Upper and lower ABS shells of a floating aircraft hull meet edge to edge in a level seam round each rotor duct. The butt joint alone is too weak and would leak under spray and rotor wash, so it needs backing from inside. The back of the duct wall has a radius of 720.6 mm at the seam and opens by 3° both upward and downward. One run covers 120° of the duct, between two bulkheads that take up to 5 mm at its ends. The backing goes in before the upper shell closes the hull and can't be reached afterwards. The yearly number is 120.

The seam needs a lap on both shells, thin enough to follow the wall. I use a 24 mm strip of 1.5 mm ABS, which gives each shell 12 mm of bond. Being the shells' own material, it takes the same adhesive and grows with them in the sun.

The strip is cut flat and bent hot to a 721.2 mm inner radius. Bent cold, it would try to straighten and pull at the bond, which nobody can reach later.

That radius is the wall's own at 12 mm above and below the seam. The strip therefore touches along its two edges, and leaves a 0.6 mm bed of adhesive just behind the joint, where the seal matters.

It spans 119° of the 120°, about 1,500 mm. That leaves 6.3 mm at each end, or 1.3 mm beside a 5 mm bulkhead, to be filled with adhesive as the strip goes in. A 117° strip would take up larger errors in trimming, but would stop 19 mm short at each end. A bulkhead covers at most 5 mm of that, so about 14 mm of bare butt joint would be left, and would leak. An end that fouls its bulkhead is trimmed on the spot.

The model, in build123d:

```python
"""Outer seam strip."""

import math
from build123d import *

SKIN = 2.7
FLOAT_SKIN = 3.6
DUCT_R = 717
DUCT_DRAFT = 3
SEAM_T, SEAM_H = 1.5, 24  # strips behind the level seam
OUTER_SEAM_ARC = 119  # of 120; leaves 1.3 beside a bulkhead of 5, for adhesive


def ring_sector(r_in, r_out, arc):
    """Part of a flat ring, even about +x."""
    with BuildSketch() as sector:
        with BuildLine():
            inner, outer = CenterArc((0, 0), r_in, -arc / 2, arc), CenterArc((0, 0), r_out, -arc / 2, arc)
            Line(inner @ 0, outer @ 0)
            Line(inner @ 1, outer @ 1)
        make_face()
    return sector.sketch


SKINS = {Keep.BOTTOM: SKIN, Keep.TOP: FLOAT_SKIN}  # wall thickness of the hull's inner and outer shells; this strip backs the outer ones
INNER_SEAM_R, OUTER_SEAM_R = (DUCT_R + skin + SEAM_H / 2 * math.tan(math.radians(DUCT_DRAFT)) for skin in SKINS.values())
radius = OUTER_SEAM_R
arc = OUTER_SEAM_ARC

with BuildPart() as strip:
    extrude(ring_sector(radius, radius + SEAM_T, arc), amount=SEAM_H / 2, both=True)

result = strip.part
```
